Twelve cast aluminium fan blades stand on a hub that turns at 2,600 rpm. Each has a flat foot, 14 mm thick, held by two M8 cap screws at radii of 98 and 124 mm, and placed by two 8 mm dowels at a radius of 112 mm. A part is wanted that lies on all the feet under the screw heads, spreads their clamping force and stops the dowels from working out through the feet. The blades rise from their feet at a radius of 141 mm. Balance screws with 16 mm washers sit on the hub at a radius of 66 mm and must stay within reach. The yearly need is 40.

Twenty-four loose washers would spread the force too, but they would leave the dowels uncovered and could be mixed up after balancing. One flat ring does both jobs and goes on in one piece.

The outside is 280 mm, 1 mm clear of the blades' necks. The bore is 164 mm, which leaves 8 mm round the balance washers. Both screw circles then lie 16 mm from an edge. The 9 mm holes follow the screws, and the solid metal between them lies over the dowels.

It is laser-cut from 5 mm 6061-T6. Aluminium keeps the rotor light, and spinning hardly loads it: at 38 m/s the rim sees 2,700 × 38² = 3.9 MPa. It is flat and symmetrical, but the 9 mm holes let its 525 g sit up to 0.5 mm off centre on the M8 screws. That is 260 g mm, against the 350 g mm that G 6.3 allows the whole rotor. So the rotor must be balanced with the ring screwed down, and again whenever the ring has been off: it can then shift by up to 1 mm, or 525 g mm.

The model, in FreeCAD:

```python
"""Blade ring."""

import math

import FreeCAD as App
import Part
from FreeCAD import Vector

NACELLE_R = 140
BLADES = 12
BLADE_BOLT_RS = (98, 124)
CLEARANCE = {4: 4.5, 5: 5.5, 6: 6.6, 8: 9, 10: 11, 12: 13.5, 16: 17.5, 20: 22}
THICKNESS = 5


def sin(degrees):
    return math.sin(math.radians(degrees))


def cos(degrees):
    return math.cos(math.radians(degrees))


def circle_of(count, diameter, start=0):
    return [(diameter / 2 * cos(a), diameter / 2 * sin(a)) for a in (start + 360 * k / count for k in range(count))]


def holes(d, points):
    """Round holes through the plate."""
    return [Part.makeCylinder(d / 2, THICKNESS + 2, Vector(x, y, -1)) for x, y in points]


BLADE_BOLTS = [p for radius in BLADE_BOLT_RS for p in circle_of(BLADES, 2 * radius)]

ring = Part.makeCylinder(NACELLE_R, THICKNESS)
ring = ring.cut(Part.makeCylinder(82, THICKNESS + 2, Vector(0, 0, -1)))
result = ring.cut(holes(CLEARANCE[8], BLADE_BOLTS))

Part.show(result)
```
